A coiled mains lead hangs from a steel rod hook on the side of a machine's column. The column is a square steel tube with a wall of only 4.76 mm. This part goes between hook and column and spreads the load.

Requirements:
- The hook is a 12.7 mm round rod that meets the part at its centre, square to the column's face.
- From the rod's axis, the flat of the column's face extends 39 mm to the nearer side and much further in all other directions.
- The lead weighs 3 kg and hangs 58 mm out from the column. Allow for somebody pulling down on it with 300 N.
- Indoors, painted with the stand. 300 a year.

The pull of 330 N at 58 mm makes a moment of 19 N m. Fixed straight to the column, the rod would bring this into the thin wall over its own 12.7 mm, as a pair of forces of about 1.5 kN. A plate 50 mm high spreads them to its edges and brings them down to 19/0.05 = 380 N.

It is a 50 mm square of 4.76 mm S235, laser-cut, matching the column's wall so that the weld heats both alike. Half its width is 25 mm, which leaves 14 mm of flat column beside it for a weld on the nearer side.

The corners have a radius of 5 mm, so the weld can run round without stopping. There are no holes, since hook and column are both welded to it.

The part in OpenSCAD (millimetres):

```openscad
// Hook plate.

$fn = 96;

T5 = 4.76;
HOOK_PLATE = 50;
CORNER_RADIUS = 5;

module centred(length, width, radius = 0) {
    offset(r = radius)
        square([length - 2 * radius, width - 2 * radius], center = true);
}

linear_extrude(height = T5)
    centred(HOOK_PLATE, HOOK_PLATE, CORNER_RADIUS);
```
